This frame carries a fan's motor in front of a stack of cooling fins. Datum: fan axis at the fins' front face; y up, z out towards the incoming air.

- Fins: x = ±60, top at y = 59.4, lowest underside at y = −40. Narrower fins, x = ±48, go on below. Side notches 2.5 mm deep lie 7.7 to 11.9 mm behind the face.
- Pipes, 6 mm, rise above the stack at x = ±34, 11.4 mm behind the face.
- Motor: 8.96 mm bearing tube, 38 mm rotor, four 1 mm wires; 0.1 kg with impeller.
- Impeller: 113.6 mm across, 18 mm deep, 3,300 rpm.
- Fitted and removed by hand without tools, 80 N at most.
- Room: x = ±70, y to 81, z to 36 (76 while it is fitted or removed); below y = −47 only x = ±55. Screw heads reach y = −65.
- Air 0 to 40 °C; UL 94 V-0.
- 20,000 a year.

Hooks, ducting and motor mount in one piece call for injection moulding. PBT-GF30 V-0 is stiff enough for the struts and still lets thin tabs flex.

A skirt reaches 10.5 mm over the fins, with reliefs round the two pipes. Slots free four tabs, 1.1 mm thick, whose hooks reach 0.55 mm past the fins' sides. The 22° ramps ease them on. The 45° catches stay sprung by 0.2 mm, which draws the frame against the fins, and they release on a straight pull. Windows through the front let the mould form the hooks without slides.

Two pads rest on the top fin and carry the weight. Ledges 1.2 mm below the lowest wide fin catch a knock.

The motor's tube is glued in a 13 mm boss on a ribbed dish. Four struts, 4.5 mm wide and 5 mm deep, hold it; I estimate a first mode of 108 Hz cold against 55 Hz running speed, to be tested. One strut has a groove for the wires. The bore leaves at least 1.2 mm round the impeller.

CAD program (CadQuery, mm):

```python
"""Intake frame."""

import cadquery as cq
from math import asin, atan2, cos, degrees, radians, sin, tan

PIPE_FIRST, PIPE_PITCH = 6.6, 6.2
PIPE_BEND = 18
PIPES = {  # from the middle outward: leg x, bend radius, tilt of the bends, side of the necked end
    "A": (36, 18, 9.5, 1),
    "B": (42, 22, 8, -1), "C": (34, 18, 7, 1), "D": (42, 22, 4.8, -1), "E": (34, 18, 8.6, 1)}
FIN_T, FIN_PITCH, FIN_Y, FIN_TOP = 0.4, 1.8, 91.4, 138.4
UPPER_X, UPPER_COUNT = 120, 56
LOWER_COUNT = 6
FIN_ZS = [FIN_TOP - FIN_T - i * FIN_PITCH for i in reversed(range(LOWER_COUNT + UPPER_COUNT))]  # undersides, from the lowest
FOLD_H = FIN_PITCH
NOTCH_TO = 38
FAN_Z = 79
DRAFT, WALL = 0.6, 1.8
FRAME_HALF, FRAME_FOOT, FRAME_DEPTH = 62, 41, 27.8
SKIRT, SKIRT_IN, DECK = 10.5, 60.25, 2.5
SKIRT_GUIDE = 23  # so far from the middle its sides lie close to the fins
RING_R, BORE_R, MOUTH_R, MOUTH_H = 60.8, 58.2, 59.6, 4
EDGE_R = 0.7
RING_MID = (RING_R + BORE_R) / 2
BLOCK_H, BLOCK_SLOPE, BLOCK_SIDE, BLOCK_TOP = 13.1, 8, 23, 61  # height; slope of the face; angles of the flanks
RIB_T, RIB_PITCH, RIB_H, RIB_SLOPE, RIB_PROUD = 1.7, 6, 12.7, 33, 0.3
SLOT_W, SLOT_L, SLOT_YS = 1.8, 8.4, (35.9, 26.2, -30.7)
HOOK_W, HOOK_LAND, HOOK_FINS = 5.2, 0.2, (9, 46)  # behind the tabs, each across the folds of this fin and its two neighbours
HOOK_YS = [FIN_ZS[i] + FIN_T - FOLD_H / 2 - FAN_Z for i in HOOK_FINS]
HOOK_GRIP, HOOK_PRELOAD = 0.55, 0.2  # a tab's lift as it passes the fins, and once it is home
HOOK_RAMP, HOOK_CATCH = 22, 45  # degrees to the push: the sloping catch draws the frame on and lets go when it is pulled
HOOK_Z = NOTCH_TO - FIN_Y / 2 - (HOOK_GRIP - HOOK_PRELOAD) / tan(radians(HOOK_CATCH))  # where the catch begins
WINDOW_W, WINDOW_L, WINDOW_YS = 1.5, 8.4, (31.1, -35.4)
TAB_WALL, RELIEF_L = 1.1, 4  # the blocks' sides are as thin as the tabs and flex with them
TAB_IN = FRAME_HALF - TAB_WALL
PIPE_RELIEF_R = 4.6
PAD_X, PAD_W, PAD_T, PAD_RAMP = 59.4, 3.4, 1.2, 4  # pads that ride up on the top fin's folds and carry the fan
LEDGE_X, LEDGE_W, LEDGE_T, LEDGE_L = 53.5, 8, 1.8, 3  # ledges under the lowest wide fin, against a knock
LEDGE_PLAY, LEDGE_LEAD_IN = 1.2, 1  # room for the stack's tolerance
TIE_Y, TIE_W, TIE_H = -44, 2.2, 3.4
DISH_D, DISH_T, BOSS_D, BOSS_H = 42, 2, 13, 14
STRUT_CENTRE, STRUT_R, STRUT_W = (-28, -8), 45, 4.5
STRUT_H, STRUTS = 5, 4  # rim and ribs of the dish are as high
STRUT_ARC, LEAD_ARC = (-95, 0), (-95, 8)  # about that centre
LEAD_GROOVE_W = 1.8
LEAD_GROOVE_H = 3
LEAD_NOTCH_X, LEAD_NOTCH_Y, LEAD_NOTCH_W = 15, -2.5, 4  # open to the dish's rim, so that the lead goes in with its plug on
TUBE_D = 9


def polar(r, angle):
    return r * cos(radians(angle)), r * sin(radians(angle))


def polar_from(centre, r, angle):
    x, y = polar(r, angle)
    return centre[0] + x, centre[1] + y


def run_y(name):
    """Distance of a pipe's groove from the middle of the base."""
    return PIPE_FIRST + list(PIPES).index(name) * PIPE_PITCH


def leg_y(name):
    _, bend, tilt, _ = PIPES[name]
    return run_y(name) + bend * sin(radians(tilt)) + PIPE_BEND * (1 - cos(radians(tilt)))


def lean(height, draft=DRAFT):
    """What the draft takes off a face of this height."""
    return height * tan(radians(draft))


def beyond(origin, normal):
    """A block large enough to cut away all that lies beyond a plane."""
    plane = cq.Plane(origin=origin, normal=normal)
    return cq.Workplane(plane).rect(4 * FRAME_HALF, 4 * FRAME_HALF).extrude(FRAME_HALF)


def flared(width, length, height, foot):
    """A prism that widens upward with the draft, from the centre of its foot."""
    growth = 2 * lean(height)
    return (
        cq.Workplane("XY", origin=foot)
        .rect(width, length)
        .workplane(offset=height)
        .rect(width + growth, length + growth)
        .loft()
    )


def inside_ring(part):
    """The part, trimmed to end within the ring's wall."""
    return part.intersect(cq.Workplane("XY").circle(RING_MID).extrude(FRAME_DEPTH, both=True))


def block_outlines(inset=0):
    """The two corner blocks of the +x side."""
    side, top = FRAME_HALF * tan(radians(BLOCK_SIDE)), FRAME_HALF / tan(radians(BLOCK_TOP))
    inner = BORE_R - 10
    blocks = cq.Sketch()
    for points in (
        [polar(inner, BLOCK_SIDE), (FRAME_HALF, side), (FRAME_HALF, FRAME_HALF), (top, FRAME_HALF),
         polar(inner, BLOCK_TOP)],
        [(top, -FRAME_FOOT), (FRAME_HALF, -FRAME_FOOT), (FRAME_HALF, -side), polar(inner, -BLOCK_SIDE)],
    ):
        outline = cq.Wire.makePolygon([cq.Vector(*p) for p in points], close=True)
        if inset:
            outline = outline.offset2D(-inset, "intersection")[0]
        blocks = blocks.face(outline)
    return blocks


def under_roof(sketch, start, height, rounded=0):
    """Drafted prisms on the +x side under the blocks' sloping face, and their mirror images."""
    roof = beyond((FRAME_HALF, 0, height), (sin(radians(BLOCK_SLOPE)), 0, cos(radians(BLOCK_SLOPE))))
    prisms = (
        cq.Workplane("XY", origin=(0, 0, start))
        .placeSketch(sketch)
        .extrude(FRAME_DEPTH - start, taper=DRAFT)
        .cut(roof)
    )
    if rounded:
        prisms = prisms.edges().filter(lambda e: e.Center().z > start + 1).fillet(rounded)
    return prisms.mirror("YZ", union=True)


def rib_outlines(angles):
    places = [cq.Location(cq.Vector(*polar(FRAME_HALF + 2, angle)), cq.Vector(0, 0, 1), angle) for angle in angles]
    return (
        cq.Sketch()
        .push(places)
        .rect(20, RIB_T + 2 * lean(SKIRT + DECK))
        .reset()
        .rect(2 * FRAME_HALF, 2 * FRAME_HALF, mode="i")
    )


def short_ribs():
    """Seven radial ribs with sloping ends, on the top and on both sides."""
    slope = beyond((FRAME_HALF, 0, RIB_H), (sin(radians(RIB_SLOPE)), 0, cos(radians(RIB_SLOPE))))
    ribs = (
        cq.Workplane("XY", origin=(0, 0, -SKIRT))
        .placeSketch(rib_outlines([i * RIB_PITCH for i in range(-3, 4)]))
        .extrude(SKIRT + FRAME_DEPTH, taper=DRAFT)
        .cut(slope)
    )
    top = ribs.rotate((0, 0, 0), (0, 0, 1), 90)
    far_side = ribs.rotate((0, 0, 0), (0, 0, 1), 180)
    return ribs.union(top).union(far_side)


def frame_hollows():
    """What the fins' side of the mould forms: room for the fins, cored blocks, slots and reliefs."""
    pockets = (
        block_outlines(inset=TAB_WALL + lean(SKIRT))
        .rect(3 * FRAME_HALF, 2 * (SKIRT_IN - lean(SKIRT)), mode="i")
        .circle(RING_R, mode="s")
        .vertices()
        .fillet(0.8)
        .reset()
    )
    fins = (
        cq.Sketch()
        .push([(0, SKIRT_IN - FRAME_HALF)])
        .rect(2 * TAB_IN, 2 * FRAME_HALF)
        .reset()
        .push([(side * (SKIRT_IN + WALL / 2), 0) for side in (-1, 1)])  # between the blocks the skirt guides the frame
        .rect(WALL, 2 * SKIRT_GUIDE, mode="s")
        .reset()
    )
    slots = (
        cq.Sketch()
        .push([(y, SLOT_L / 2 - SKIRT) for y in SLOT_YS])
        .trapezoid(SLOT_W + 0.1, SLOT_L, 90 - DRAFT)
        .reset()
        .vertices(">Y")
        .fillet(0.8)
        .reset()
    )
    reliefs = (  # they free the lower tabs from the blocks' floors
        cq.Sketch()
        .push([(side * (TAB_IN - lean(SKIRT) - SLOT_W / 2 - 0.1), RELIEF_L / 2) for side in (-1, 1)])
        .trapezoid(SLOT_W + 0.1, RELIEF_L, 90 - DRAFT)
        .reset()
        .vertices(">Y")
        .fillet(0.8)
        .reset()
    )
    pipe_reliefs = (
        cq.Workplane("XZ", origin=(0, FRAME_HALF + 1, 0))
        .pushPoints([(side * PIPES["E"][0], leg_y("E") - FIN_Y / 2) for side in (-1, 1)])
        .circle(PIPE_RELIEF_R)
        .extrude(4)
    )
    return (
        cq.Workplane("XY", origin=(0, 0, -SKIRT))
        .placeSketch(fins)
        .extrude(SKIRT, taper=DRAFT)
        .union(under_roof(pockets, 0, BLOCK_H - WALL))
        .union(cq.Workplane("YZ").placeSketch(slots).extrude(FRAME_HALF + 1, both=True))
        .union(cq.Workplane("XZ", origin=(0, -FRAME_FOOT - 1, 0)).placeSketch(reliefs).extrude(-2 * WALL))
        .union(pipe_reliefs)
    )


def hook_outline(root):
    """A hook in x and z: ramp, land and catch, from its tab's inside to x = root."""
    tip, height = UPPER_X / 2 - HOOK_GRIP, TAB_IN - UPPER_X / 2 + HOOK_GRIP
    return [(root, -SKIRT), (root, HOOK_Z + height / tan(radians(HOOK_CATCH))), (TAB_IN, HOOK_Z + height / tan(radians(HOOK_CATCH))), (tip, HOOK_Z),
            (tip, HOOK_Z - HOOK_LAND), (tip + (HOOK_Z - HOOK_LAND + SKIRT) * tan(radians(HOOK_RAMP)), -SKIRT)]


def hook_windows():
    """The pins that reach through the blocks' faces and form the tabs' insides and the hooks' catches."""
    upper, lower = [flared(WINDOW_W, WINDOW_L, FRAME_DEPTH, (TAB_IN - WINDOW_W / 2, y, HOOK_Z)) for y in WINDOW_YS]
    return upper.union(lower).mirror("YZ", union=True)


def pads():
    """Ribs under the top wall, ramped out to the skirt's edge."""
    y = FIN_TOP - FAN_Z + lean(SKIRT)
    ramp = beyond((0, SKIRT_IN, -SKIRT), (0, -PAD_RAMP, y - SKIRT_IN))
    return (
        flared(PAD_W, PAD_T, SKIRT + BLOCK_H - WALL / 2, (PAD_X, y + PAD_T / 2, -SKIRT))
        .cut(ramp)
        .mirror("YZ", union=True)
    )


def frame_shell(bore):
    """Ring, corner blocks, ribs, skirt, pads, hooks and ledges; bore is the ring's inside from z = 0 outward."""
    ledge = FIN_ZS[LOWER_COUNT] - FAN_Z - LEDGE_PLAY
    skirt = (
        cq.Sketch()
        .rect(2 * (FRAME_HALF - RIB_PROUD), 2 * (FRAME_HALF - RIB_PROUD))
        .push([(0, 5 - FRAME_FOOT - FRAME_HALF / 2)])
        .rect(3 * FRAME_HALF, FRAME_HALF, mode="s")
        .reset()
        .push([(-FRAME_HALF, FRAME_HALF), (FRAME_HALF, FRAME_HALF)])
        .rect(10, 10, 45, mode="s")  # its corners stay inside the blocks
        .reset()
    )
    shell = (
        under_roof(block_outlines(), -SKIRT, BLOCK_H, rounded=EDGE_R)
        .union(under_roof(rib_outlines([90 - 4 * RIB_PITCH]), -SKIRT, BLOCK_H))
        .union(short_ribs())
        .union(cq.Workplane("XY", origin=(0, 0, -SKIRT)).placeSketch(skirt).extrude(SKIRT + DECK, taper=DRAFT))
        .union(cq.Workplane("XY").circle(RING_R).extrude(FRAME_DEPTH, taper=DRAFT))
        .cut(frame_hollows())
        .cut(
            cq.Workplane("XZ")
            .polyline([(0, 0), *bore, (0, FRAME_DEPTH)])
            .close()
            .revolve(360, (0, 0, 0), (0, 1, 0))
        )
        .cut(hook_windows())
        .union(pads())
    )
    for y in HOOK_YS:
        hook = (
            cq.Workplane("XZ", origin=(0, y, 0))
            .polyline(hook_outline(TAB_IN + TAB_WALL / 2))
            .close()
            .extrude(HOOK_W / 2, both=True)
        )
        shell = shell.union(hook.mirror("YZ", union=True))
    ledges = (
        cq.Workplane("YZ", origin=(LEDGE_X, 0, 0))
        .polyline([(ledge - LEDGE_T, -LEDGE_L), (ledge - LEDGE_LEAD_IN, -LEDGE_L), (ledge, -1), (ledge, 0),
                   (TAB_WALL / 2 - FRAME_FOOT, 0), (TAB_WALL / 2 - FRAME_FOOT, LEDGE_L), (ledge - LEDGE_T, LEDGE_L)])
        .close()
        .extrude(LEDGE_W / 2, both=True)
        .mirror("YZ", union=True)
    )
    return shell.union(ledges)


def lead_groove():
    start, end = LEAD_ARC
    middle = (start + end) / 2
    half = LEAD_GROOVE_W / 2
    outer, inner = STRUT_R + half, STRUT_R - half
    return (
        cq.Workplane("XY")
        .moveTo(*polar_from(STRUT_CENTRE, outer, start))
        .threePointArc(polar_from(STRUT_CENTRE, outer, middle), polar_from(STRUT_CENTRE, outer, end))
        .threePointArc(polar_from(polar_from(STRUT_CENTRE, STRUT_R, end), half, end + 90),
                       polar_from(STRUT_CENTRE, inner, end))
        .threePointArc(polar_from(STRUT_CENTRE, inner, middle), polar_from(STRUT_CENTRE, inner, start))
        .threePointArc(polar_from(polar_from(STRUT_CENTRE, STRUT_R, start), half, start - 90),
                       polar_from(STRUT_CENTRE, outer, start))
        .close()
        .extrude(LEAD_GROOVE_H)
    )


def strut():
    """A curved strut and the straight rib that joins its root to the boss."""
    start, end = STRUT_ARC
    middle = (start + end) / 2
    half = STRUT_W / 2
    outer, inner = STRUT_R + half, STRUT_R - half
    root = polar_from(STRUT_CENTRE, STRUT_R, end)
    inward = degrees(atan2(-root[1], -root[0]))  # from the root to the boss
    spread = degrees(asin(WALL / STRUT_W))  # half the rib's width on the strut's round end
    foot = polar(BOSS_D / 2, inward + 180)
    return (
        cq.Workplane("XY")
        .moveTo(*polar_from(STRUT_CENTRE, outer, start))
        .threePointArc(polar_from(STRUT_CENTRE, outer, middle), polar_from(STRUT_CENTRE, outer, end))
        .threePointArc(polar_from(root, half, (end + inward - spread) / 2), polar_from(root, half, inward - spread))
        .lineTo(*polar_from(foot, WALL / 2, inward - 90))
        .threePointArc(polar_from(foot, WALL / 2, inward), polar_from(foot, WALL / 2, inward + 90))
        .lineTo(*polar_from(root, half, inward + spread))
        .threePointArc(polar_from(root, half, (inward + spread + end + 180) / 2), polar_from(STRUT_CENTRE, inner, end))
        .threePointArc(polar_from(STRUT_CENTRE, inner, middle), polar_from(STRUT_CENTRE, inner, start))
        .threePointArc(polar_from(polar_from(STRUT_CENTRE, STRUT_R, start), half, start - 90),
                       polar_from(STRUT_CENTRE, outer, start))
        .close()
        .extrude(STRUT_H, taper=DRAFT)
    )


def motor_carrier():
    """Ribbed dish and boss for the motor, on four curved struts."""
    rim = DISH_D / 2 - lean(STRUT_H)
    carrier = (
        cq.Workplane("XZ")
        .polyline([(0, 0), (DISH_D / 2, 0), (rim, STRUT_H), (rim - WALL, STRUT_H), (rim - WALL - lean(STRUT_H), DISH_T), (BOSS_D / 2, DISH_T),
                   (BOSS_D / 2 - 2 * lean(BOSS_H), BOSS_H), (TUBE_D / 2 + lean(BOSS_H), BOSS_H), (TUBE_D / 2, DISH_T),
                   (0, DISH_T)])
        .close()
        .revolve(360, (0, 0, 0), (0, 1, 0))
    )
    arm = inside_ring(strut())
    for i in range(STRUTS):
        carrier = carrier.union(arm.rotate((0, 0, 0), (0, 0, 1), i * 360 / STRUTS))
    notch = flared(DISH_D / 4, LEAD_NOTCH_W, STRUT_H, (LEAD_NOTCH_X + DISH_D / 8, LEAD_NOTCH_Y, 0))
    return carrier.cut(notch)


throat = FRAME_DEPTH - MOUTH_H
# tie across the ring, in front of the narrower fins
tie = inside_ring(cq.Workplane("XY", origin=(0, TIE_Y, 0)).rect(2 * RING_R, TIE_W).extrude(TIE_H, taper=DRAFT))
frame = (
    frame_shell([(BORE_R - lean(throat), 0), (BORE_R, throat), (MOUTH_R, FRAME_DEPTH)])
    .union(motor_carrier())
    .union(tie)
    .cut(lead_groove())
)

result = frame
```
